A keyed pinion slides onto a 32 mm reducer shaft up to a shoulder. Something has to hold it there from the free end, under the head of an M12 cap screw in the shaft's centre; the head is 18 mm across. The shaft ends 1 mm inside the pinion's face. The keyway reaches 19.3 mm from the axis, and the tooth roots begin at 29 mm. From the pinion's face there are 23 mm to a guard, screw head included.

The helical teeth push along the shaft with up to 2.5 kN, in either direction. The screw is tightened to a clamping force of 8 kN and secured with thread lock. The drive reverses constantly. One per machine, 50 a year.

A plain thick washer does it. The outside is 45 mm: it covers the keyway, so the key can't creep out, and stays well inside the tooth roots. It bears on the pinion from 32 to 45 mm diameter and, since the shaft ends 1 mm short, never on the shaft. The 13.5 mm hole passes the M12 screw.

Between screw head and pinion the washer bends like a plate. With 8 kN and about 11.4 mm between the two rings of contact, the moment across a diameter is 8,000 x 11.4 / π = 29 N m. At 6 mm thick the section left beside the hole has a modulus of 189 mm³, so the stress is about 154 MPa, and 202 MPa if the whole 2.5 kN of thrust comes on top. S235 bears that, but not the full preload an M12 screw can give, so the tightening force matters.

Washer and 12 mm head take 18 of the 23 mm. It is cut from plate by laser, with no further machining, and blackened.

CAD program (CadQuery, mm):

```python
"""Pinion washer."""

import cadquery as cq

PINION_WASHER = (45, 6)
METRIC = {3: (0.5, 3.4, 5.5, 2.5), 4: (0.7, 4.5, 7, 3), 5: (0.8, 5.5, 8.5, 4), 6: (1, 6.6, 10, 5), 8: (1.25, 9, 13, 6),
          10: (1.5, 11, 16, 8), 12: (1.75, 13.5, 18, 10), 16: (2, 17.5, 24, 14), 20: (2.5, 22, 30, 17)}

d = PINION_WASHER[0]
bore = METRIC[12][1]
length = PINION_WASHER[1]

result = cq.Workplane("XY").circle(d / 2).circle(bore / 2).extrude(length)
```
